A combat robot's front wedge needs an inner support that softens blows before they reach the frame; six are used a year. Coordinates are x from the robot's middle, y forward from the wheel axis and z from the ground.
The support stands between a rail face at x 80 and a steel fork at x 63.5. An M5 screw crosses at y 102, z 63 and passes on through the rail, and a fixed 14 mm metal sleeve spans the whole gap at y 159, z 20. The wedge's underside slopes at 45° up and rearward from the ground at y 197 to z 69; its M4 screws enter square to it at x 72, 60 and 84 mm up the slope, and reach 20 mm below the underside. A ram puts 2 kN on the wedge, about 0.7 kN of it here.

Polycarbonate is some thirty times softer than aluminium and does not shatter, so the rib gives under a blow and springs back. It is routed from 16 mm sheet. The gap is 16.5 mm, so the sleeve takes the fork bolt's clamping force and the plastic stays free.

The rib follows the wedge's underside from z 26 to 69, then runs back to an eye round the M5 screw. The sleeve passes through a 14.1 mm hole and takes thrust over 14 × 16 mm: 700 / 224 = 3 MPa.

Threads cut in polycarbonate would start cracks. The M4 screws pull on 8 mm barrel nuts instead, set 15 mm below the sloping edge, so each screw passes right through its nut. The rear edge is cut back between eye and heel to save mass, and the outline's corners are rounded.

The part in FreeCAD (millimetres):

```python
"""Inner rib, drawn in side view: X is the robot's y, Y is its z, and Z runs across it from x 64 (the fork's side) to x 80 (the rail)."""

import math
import FreeCAD as App
import Part
from FreeCAD import Vector

CLEARANCE = {3: 3.4, 4: 4.5, 5: 5.5, 6: 6.6, 8: 9}
BARREL_D = {4: 8, 5: 10}
BARREL_PLAY = 0.2
JIG_POINT = 118  # HSS drills on the drill press
DECK_Z = 13  # top of the floor plate
TOP_Z = 69  # top of the rails
INNER_X = 80
FLOOR_T = 2.5
WEDGE_X = 64
WEDGE_ANGLE = 45
WEDGE_Y = 197  # where its underside would meet the floor
INNER_RIB_T = INNER_X - WEDGE_X
INNER_RIB_HEEL_Y = 148
INNER_RIB_EYE_R = 9
INNER_RIB_SCREWS = (60, 84)
WEDGE_NUT_DEPTH = 15
FORK_BOLTS = ((118, 20), (159, 20))  # rear and front; only the front one's sleeve passes through this rib
FORK_SLEEVE = (14, 6.2, INNER_RIB_T + 0.5)  # the nuts clamp metal on metal, past the rib
RIB_SCREW = (102, 63)


def plain(at, d, thickness):
    return Part.makeCylinder(d / 2, thickness, Vector(*at, 0))


def point_length(d, angle=JIG_POINT):
    return d / 2 / math.tan(math.radians(angle / 2))


def outline(corners, thickness):
    """A plate through corners, rounded by their radii."""
    points = [Vector(x, y, 0) for x, y, radius in corners]
    plate = Part.Face(Part.makePolygon(points + points[:1])).extrude(Vector(0, 0, thickness))
    for x, y, radius in corners:
        middle = Vector(x, y, thickness / 2)
        edges = [e for e in plate.Edges if e.CenterOfMass.distanceToPoint(middle) < 0.001]
        plate = plate.makeFillet(radius, edges)
    return plate


def under_wedge(z):
    """The point of the wedge's underside at height z."""
    return WEDGE_Y - z / math.tan(math.radians(WEDGE_ANGLE)), z


def barrel_nut_holes(size, mouth, along, depth, thickness):
    """A screw's way into the edge of a plastic wall, and the seat of its nut across it."""
    start, direction = Vector(*mouth, thickness / 2), Vector(*along, 0)
    at = start + direction * depth
    d, length = CLEARANCE[size], depth + 7.5
    return [Part.makeCylinder(d / 2, length, start, direction),
            Part.makeCone(d / 2, 0, point_length(d), start + direction * length, direction),
            plain((at.x, at.y), BARREL_D[size] + BARREL_PLAY, thickness)]


def wedge_fixings(places, thickness):
    sin, cos = math.sin(math.radians(WEDGE_ANGLE)), math.cos(math.radians(WEDGE_ANGLE))
    holes = []
    for up in places:
        holes += barrel_nut_holes(4, under_wedge(up * sin), (-sin, -cos), WEDGE_NUT_DEPTH, thickness)
    return holes


INNER_RIB_HOLES = [plain(RIB_SCREW, CLEARANCE[5], INNER_RIB_T),
                   plain(FORK_BOLTS[1], FORK_SLEEVE[0] + 0.1, INNER_RIB_T),
                   *wedge_fixings(INNER_RIB_SCREWS, INNER_RIB_T)]

(y, z), eye, low = RIB_SCREW, INNER_RIB_EYE_R, DECK_Z - FLOOR_T - 2
rib = outline([(INNER_RIB_HEEL_Y, low, 6), (FORK_BOLTS[1][0] + 12, low, 6), (*under_wedge(2 * DECK_Z), 6), (*under_wedge(TOP_Z), 2), (y + eye, z + eye, 20),
               (y - eye, z + eye, 8), (y - eye, z - 4, 6)], INNER_RIB_T)
for hole in INNER_RIB_HOLES:
    rib = rib.cut(hole)

result = rib
Part.show(result)
```
